At the front of each track of a small robot an idler wheel turns on a fixed post, which also sets the track's tension. Measured outward from the outside of the hull's 2 mm side wall, the wheel's first ball bearing begins at 23.6 mm, its inner ring is 4 mm in the bore and 5.3 outside, and the wheel's middle lies at 34 mm. An M4 screw comes in through the bearings and reaches 10.5 mm past that first face. The wall has a slot 4.5 mm wide that lets the post travel 5 mm. The track's edge is 11 mm from the wall, and the post must be turned with a spanner in that gap to clamp it, since its screw, inside the wall, is only kept from turning by a serrated collar. A stalled drive can pull on the wheel with 62 N. The maker needs 4,000 a year.

This is a short cantilever that must clamp anywhere along a slot. It is turned from 6061-T6 bar, and one milling step cuts the hexagon.

The foot is 14 mm across flats and 3 mm thick. It bridges the 4.5 mm slot and takes a spanner in the 11 mm gap. An M4 thread, 8 mm deep from the foot's face, takes the clamping screw from inside the wall. The other end is threaded 12 mm deep for the wheel's screw, which enters 10.5.

The body is 7 mm in diameter. Just above the foot the bending moment is 62 N × 31 mm = 1.9 N m. A 7 mm section with a 4 mm thread has a modulus of 30 mm³, so the stress is 64 MPa, about a quarter of the alloy's yield.

The last 0.8 mm steps down to 5.3 mm, so the post presses on the bearing's inner ring and never touches its shield.

CAD program (build123d, mm):

```python
"""Idler post."""

from build123d import *

SHEET = 2  # thickness of the wheel's inner disc, which holds the first bearing
CORE = {1.6: 1.25, 2: 1.6, 2.5: 2.05, 3: 2.5, 4: 3.3}  # tap drills
HULL_Y = 62
DISC_Y = 86
BEARING_W = 3
FLANGE_T = 0.6
RACE_D = 5.3
BEARING_Y0 = DISC_Y + SHEET + FLANGE_T - BEARING_W  # the first bearing's face toward the hull; this, HULL_Y and DISC_Y count from the robot's middle
AXLE_D, AXLE_STEP, AXLE_L = 7, 0.8, BEARING_Y0 - HULL_Y
FOOT_HEX, FOOT_D, FOOT_T = 14, 15.6, 3  # the idler post's foot spans the slot and takes a spanner between wall and track
ROOT_THREAD = 8
POST_THREAD = 12
EDGE = 0.3  # lead-in on turned pieces
UP = (Align.CENTER, Align.CENTER, Align.MIN)
DOWN = (Align.CENTER, Align.CENTER, Align.MAX)


def outline(points, plane=Plane.XY):
    """The face inside the points; a third number rounds that corner."""
    area = sum(a[0] * b[1] - b[0] * a[1] for a, b in zip(points, [*points[1:], points[0]]))
    with BuildSketch() as sketch:
        Polygon(*[p[:2] for p in points[::1 if area > 0 else -1]], align=None)
        for x, y, radius in (p for p in points if len(p) == 3):
            fillet(sketch.vertices().sort_by_distance((x, y, 0))[0], radius)
    return plane * sketch.sketch.face()


def post_profile(length):
    """Radius and height of a 7 mm body whose step bears on a bearing's inner ring only."""
    r = AXLE_D / 2
    return [(r - EDGE, 0), (r, EDGE), (r, length - AXLE_STEP - EDGE), (r - EDGE, length - AXLE_STEP), (RACE_D / 2, length - AXLE_STEP), (RACE_D / 2, length)]


POST_PROFILE = [(FOOT_D / 2 - EDGE, 0), (FOOT_D / 2, EDGE), (FOOT_D / 2, FOOT_T - EDGE), (FOOT_D / 2 - EDGE, FOOT_T), (AXLE_D / 2 + EDGE, FOOT_T),
                (AXLE_D / 2, FOOT_T + EDGE), *post_profile(AXLE_L)[2:]]


def section(profile, bore=0):
    """The face to revolve: radii and heights of the outside, closed along the bore."""
    return outline([(bore / 2, profile[0][1]), *profile, (bore / 2, profile[-1][1])], Plane.XZ)


def flats(count, width, z, height):
    """Mills a square or hexagon on a turned piece."""
    with BuildSketch(Plane.XY.offset(z)) as waste:
        Circle(2 * width)
        RegularPolygon(width / 2, count, major_radius=False, rotation=180 / count, mode=Mode.SUBTRACT)
    extrude(waste.sketch, height, mode=Mode.SUBTRACT)


with BuildPart() as post:
    revolve(section(POST_PROFILE, CORE[4]), Axis.Z)
    flats(6, FOOT_HEX, 0, AXLE_L)
    Cylinder(4 / 2, ROOT_THREAD, align=UP, mode=Mode.SUBTRACT)
    with Locations((0, 0, AXLE_L)):
        Cylinder(4 / 2, POST_THREAD, align=DOWN, mode=Mode.SUBTRACT)

result = post.part
```
